On the outside of a knee trainer's telescopic link sits a small fitting with two jobs. It guides the M6 stud, 20 mm long, of a hand knob that clamps the 16 mm inner tube through a hole in the 19 mm outer one. It is also the pivot for a flat steering link.

From the tubes' common axis, the steering link's inner face must run at 15.5 mm. The link is 4 mm thick, with a 12 mm bush whose outer flange adds 0.8 mm. It swings slowly under up to 300 N across the pivot and must not come off when the knob is taken out. The outer tube is 304 stainless, and all of it is wiped with disinfectant. With two to a machine, 2,000 are needed yearly.

Clamp and pivot share one axis, so one turned piece does both and saves a separate pivot pin. It is 304, like the tube that it is welded to.

The root is 16 mm across and coped to a 10 mm radius. On the 19 mm tube it touches at the crown and opens by about 0.4 mm at the edges, which lets the weld in. The shoulder lies 15.5 mm from the axis, where the link runs. Beyond it, an 11.95 mm journal leaves 0.05 mm in the bush.

A groove for a 9 mm clip keeps the link on with 0.35 mm end play, whether the knob is fitted or not. M6 thread runs right through, almost 14 mm of it at the centre. The boss ends 23.2 mm out. A 20 mm stud bears on the inner tube with its hub at 28 mm, so the knob always clamps the tube before it meets the boss.

CAD program (CadQuery, mm):

```python
"""Link boss."""

import cadquery as cq

TUBE_D = 19
COPE_R = 10
EYE_T = 4
JOURNAL_D = 12
BUSH_FLANGE_T = 0.8
RUNNING_PLAY = 0.05
CLIP_PLAY = 0.35
CLIP_D, CLIP_T = 9, 1.1  # DIN 6799
LINK_BOSS_D = 16
BOSS_FACE = 15.5
BOSS_ROOT = 5


def revolved(profile):
    """A solid of revolution about z from (radius, z) corners."""
    return cq.Workplane("XZ").polyline(profile).close().revolve(360, (0, 0, 0), (0, 1, 0))


def journal_end(z):
    """A journal's end from its clip groove at z: (radius, z) corners."""
    r = (JOURNAL_D - RUNNING_PLAY) / 2
    return [(r, z), (CLIP_D / 2, z), (CLIP_D / 2, z + CLIP_T + 0.05), (r, z + CLIP_T + 0.05), (r, z + 2.1), (r - 0.4, z + 2.5)]


LINK_GROOVE = BOSS_FACE + EYE_T + BUSH_FLANGE_T + CLIP_PLAY
LINK_BOSS = [(3, BOSS_ROOT), (LINK_BOSS_D / 2, BOSS_ROOT), (LINK_BOSS_D / 2, BOSS_FACE), ((JOURNAL_D - RUNNING_PLAY) / 2, BOSS_FACE), *journal_end(LINK_GROOVE), (3, LINK_GROOVE + 2.5)]
COPE_SHIFT = TUBE_D / 2 - COPE_R

cope = cq.Workplane("YZ").center(0, COPE_SHIFT).circle(COPE_R).extrude(TUBE_D, both=True)

result = revolved(LINK_BOSS).cut(cope)
```
